- Holds the upright stand of a small robot arm on an acrylic deck. The origin is the stand's middle, on the deck; y points back.
- Stand: an acrylic plate 6 thick in the y direction's plane, 68 long, with a tab 50 long and 5 deep at its foot.
- Deck: 4 thick, open to nuts from below before it is closed. After that, a flat 5.5 spanner still reaches them from the open front. Its front edge is at y = −46.9.
- Under the deck another plate stands upright against it, from y = −19.9 to −14.9 and x = −27 to 33.
- Load: the shoulder's 1.25 N m, or 2.5 at stall, tilting the stand forward or back.
- The stand should come off the deck with hand tools.
- One a year.

Cementing the stand straight to the deck would be simple, but it could never come off. A separate foot takes the cement and is bolted down. Stand and deck are acrylic, so the foot is too, laser cut from 5 mm sheet. It is annealed after cutting, or the cement would craze the slot's edges.

A slot 6.2 × 50.2 takes the stand's tab to its full depth, with 0.1 a side for cement. The foot is 56 × 84: longer than the stand, along the direction of tilt, and still 5 mm short of the deck's edge.

Four 3.5 holes lie at x ±18, at y −30 and +20. They aren't symmetrical because bolts at −20 would run into the plate under the deck. Over that 50 mm, a stalled shoulder pulls with 2.5/0.05 = 50 N on a pair of bolts, which M3 takes easily.

The part in CadQuery (millimetres):

```python
"""Low foot."""

import cadquery as cq

M3_CLEAR = 3.5
SLOT_PLAY = 0.2
TAB_L = 30
STAND_T = 6
LOW_FOOT, LOW_FOOT_BOLTS = (56, 84, 5), [(x, y) for x in (-18, 18) for y in (-30, 20)]

foot = (
    cq.Workplane("XY")
    .box(*LOW_FOOT, centered=(True, True, False))
    .edges("|Z")
    .fillet(4)
)
slot = cq.Workplane("XY").rect(STAND_T + SLOT_PLAY, TAB_L + 20 + SLOT_PLAY).extrude(LOW_FOOT[2])
bolts = cq.Workplane("XY").pushPoints(LOW_FOOT_BOLTS).circle(M3_CLEAR / 2).extrude(LOW_FOOT[2])

result = foot.cut(slot).cut(bolts)
```
